In a camera gimbal, a motor shaft turns a cross tube, and your hub joins the two. Datum: where their axes cross; tube along x, shaft along y.

- The shaft is 8 mm thick, comes from −y and ends at y = −12. Its underside has a flat 0.6 mm deep and 4 mm long, centred at y = −17.
- The motor's housing ends at y = −23. A slot in that face, 12 mm above the shaft's axis, limits the roll; a 2.5 x 8 mm pin with a 3.5 mm long pad runs in it, carried by the hub.
- The tube is 20 mm outside with a 1.5 mm wall. It must slide 2 mm each way to balance a camera, without turning, and then lock. It has a slot on its +y side for a 2.5 x 8 mm pin as key.

The motor gives 0.6 N m at most. 200 a year, outdoors, dry.

Two crossed bores and a stop pin must stay true to each other, so the hub is milled from one piece of 6061. It is a 30 mm ring round the tube with a square nose to y = −22, 1 mm off the housing.

The tube's bore has 0.15 mm of play, so drawn tube slides. The key sits in a 2.48 mm hole and reaches 3 mm into the tube's slot. Four M3 grub screws, two above and two below, lock the tube; the ring's wall is 4.9 mm, so 5 mm screws end flush.

The shaft's bore is 8.02 mm and holds 10 mm of shaft. A fifth grub screw meets the flat from below, and the flat's ends keep the hub from sliding off.

At the stop, 0.6 N m on a 12 mm radius puts 50 N on the pin. It is pressed 4.5 mm deep, which leaves the pad's 3.5 mm outside. The hub is only 18 mm long, to keep it light.

CAD program (build123d, mm):

```python
"""Roll hub. Holds the boom (x), which slides on a key to balance the camera, by four grub screws; it sits on the roll shaft (y) with a fifth on its flat."""

from build123d import *

M3 = 3
LEAD_IN = 0.3
TUBE_PLAY = 0.15  # where a drawn tube slides into a closed bore
PIN_SEAT_D = 2.48
PIN_ROOM = 1  # under a dowel in a blind hole
ROLL_FACE_Y = -90
BOOM_Y = -45
GIMBAL_BEARING = (8, 16, 5, 10.6)  # 688ZZ
ROLL_SHAFT_END = 33
ROLL_STOP_R = 12
ROLL_STOP_L = 8
STOP_PAD_L = 3.5
HUB_L, HUB_D, HUB_NOSE, HUB_GRUB_X = 18, 30, 22, 5
BOOM_D = 20
HUB_SHAFT_DEPTH = ROLL_FACE_Y + ROLL_SHAFT_END - (BOOM_Y - HUB_NOSE)
HUB_GRUBS = [(x, 0, s * HUB_D / 2) for x in (HUB_GRUB_X, -HUB_GRUB_X) for s in (1, -1)]
HUB_SHAFT_GRUB = (0, HUB_SHAFT_DEPTH / 2 - HUB_NOSE, -HUB_D / 2)

bore = BOOM_D + TUBE_PLAY
with BuildPart() as hub:
    with BuildSketch(Plane.YZ) as profile:
        Circle(HUB_D / 2)
        Rectangle(HUB_NOSE, HUB_D, align=(Align.MAX, Align.CENTER))
        fillet(profile.vertices().group_by(Axis.X)[0], 2)
    extrude(amount=HUB_L / 2, both=True)
    with Locations(Plane.YZ.offset(HUB_L / 2)):
        CounterSinkHole(bore / 2, bore / 2 + LEAD_IN, HUB_L, 90)
    with Locations(Plane.XZ.offset(HUB_NOSE)):
        CounterSinkHole(GIMBAL_BEARING[0] / 2 + 0.01, GIMBAL_BEARING[0] / 2 + LEAD_IN, HUB_NOSE, 90)
    with Locations(*HUB_GRUBS, HUB_SHAFT_GRUB):
        Hole(M3 / 2, HUB_D / 2)
    with Locations(Plane.XZ.offset(-HUB_D / 2)):
        Hole(PIN_SEAT_D / 2, HUB_D / 2)
    with Locations(Plane.XZ.shift_origin((0, 0, ROLL_STOP_R)).offset(HUB_NOSE)):
        Hole(PIN_SEAT_D / 2, ROLL_STOP_L - STOP_PAD_L + PIN_ROOM)

result = hub.part
```
